- Locks a hand-turned detector head every 22.5 degrees.
- Datum: centre of the notched disc; x outward along the slide.
- Disc: radius 50, 8 thick, wear steel. Its notches will be cut to suit this part.
- Slot in the iron yoke: 12.06 wide, 10.2 deep, closed by a plate. The yoke's edge crosses it askew, so one side begins at x 54.9 and the other at x 59.9.
- A solenoid pulls with 8 N over 7 mm. Its plunger has an M4 stud, 8 long, and meets this part at x 92. A spring round the plunger pushes it home.
- It must hold 400 N m without rattle, and must not be forced out by that load.
- The slot may point any way up.
- A friction ring on the head's spindle drags with 42 N m. The head's own weight turns it with 37 N m at most.
- Two on each machine, 80 a year.

No rattle means a wedge: the nose narrows by 4 degrees on each flank, and the spring drives it in until both sides touch. Four degrees is below the friction angle of steel on steel, so a side load can't push it out. The price is that it sticks under load, and the head must be held before it is drawn.

At the notch, 400 N m makes 400 / 0.047 = 8.5 kN. Half a millimetre outside the disc the nose is 8 wide and 10 high, and bends with about 275 MPa. The bar bends more where the slot's later side begins, at x 59.9: 8.5 kN on a lever of 12.9 mm, over a section 12 wide and 10 high, makes about 455 MPa. That asks for 42CrMo4, hardened, which yields at about 900 MPa or more.

The tip reaches radius 44. A 7 mm stroke takes it to 51, clear of the rim.

Behind the nose the body is a plain bar, 12 x 10, with 0.06 of play across the slot so that it slides. That leaves the locked head 0.06 / 92 rad, or 0.04 degrees, to turn in, but the friction ring keeps its weight from rocking it there. The profile is laser-cut, and the two sliding sides and both flanks of the nose are ground, after hardening. The flanks need it: a nose 0.1 too narrow sinks 0.7 deeper, and its shoulder meets the disc before the flanks wedge. The M4 thread in the tail takes the plunger.

The part in build123d (millimetres):

```python
"""Pawl. The origin is on the disc's axis, level with the slot's floor; z points into the floor, and the disc's middle is at z -5."""

import math
from typing import NamedTuple
from build123d import *

RIGHT = Vector(1, 0, 0)
BACK = Vector(0, 1, 0)
HERE = Location()
CUT = Mode.SUBTRACT
FOOTED = (Align.CENTER, Align.CENTER, Align.MIN)


def aim(at, way, x=None):
    """A place whose z points that way."""
    return Location(Plane(at, x_dir=x, z_dir=way))


class Bolts(NamedTuple):
    """Screws of one size: the seats of their heads, and the grip that they pass before the thread."""

    d: int
    length: int
    grip: float
    seats: list
    kind: str = "Cap screw"

    def at(self, *places):
        return self._replace(seats=[place * seat for place in places for seat in self.seats])


PITCH = {3: 0.5, 4: 0.7, 5: 0.8, 6: 1, 8: 1.25, 10: 1.5, 12: 1.75}
BUFFER_STUD = 6
BUFFER_STUD_L = 10
DISC_R = 50
PAWL_NOSE = 8
PAWL_TIP = 44
PAWL_W = 12
PAWL_H = 10
PAWL_ROOM = 10.2
PAWL_END = 92
PAWL_TAPER = math.tan(math.radians(4))  # the nose wedges without play, and sticks under load: a head must be held before it comes free
PLUNGER_STUD_L = 8
PAWL_AXIS = aim((PAWL_END, 0, -PAWL_ROOM / 2), RIGHT, BACK)


def rod(d, z0, z1, places=(HERE,), mode=Mode.ADD):
    with Locations(*[place * Pos(0, 0, min(z0, z1)) for place in places]):
        Cylinder(d / 2, abs(z1 - z0), align=FOOTED, mode=mode)


def bore(d, z0, z1, places=(HERE,)):
    rod(d, z0, z1, places, CUT)


def tap_drill(d):
    return round(d - PITCH[d] + 0.01, 1)


def tap(screws, through=0):
    """Tapped holes: through a wall of that thickness, or blind with room for the tap's lead."""
    pitch = PITCH[screws.d]
    depth = screws.grip + through + 1 if through else screws.length + math.ceil(2 * pitch)
    bore(screws.d, -depth, 1 - screws.grip, screws.seats)
    if not through:
        bore(tap_drill(screws.d), -depth - math.ceil(2 * pitch), -depth, screws.seats)


def studs(places, d=BUFFER_STUD, length=BUFFER_STUD_L):
    return Bolts(d, length, 0, list(places))


def outline(corners, plane=Plane.XY):
    """A polygon through (u, v) or (u, v, radius)."""
    with BuildSketch() as sketch:
        with BuildLine():
            Polyline(*[c[:2] for c in corners], close=True)
        make_face()
        for u, v, radius in (c for c in corners if len(c) == 3):
            fillet(sketch.vertices().sort_by_distance((u, v, 0))[0], radius)
    return plane * sketch.sketch


def wedge(tip, rim):
    """One flank of the pawl's nose, or of a notch."""
    return [(x, PAWL_NOSE / 2 - PAWL_TAPER * (DISC_R - x)) for x in (tip, rim)]


def symmetric(half, plane=Plane.XY):
    return outline([(x, -y) for x, y in half] + half[::-1], plane)


half = [*wedge(PAWL_TIP, DISC_R + 0.5), (DISC_R + 2.5, PAWL_W / 2), (PAWL_END, PAWL_W / 2)]
with BuildPart() as pawl:
    extrude(symmetric(half, Plane.XY.offset(-PAWL_ROOM / 2)), amount=PAWL_H / 2, both=True)
    tap(studs([PAWL_AXIS], 4, PLUNGER_STUD_L))

result = pawl.part
```
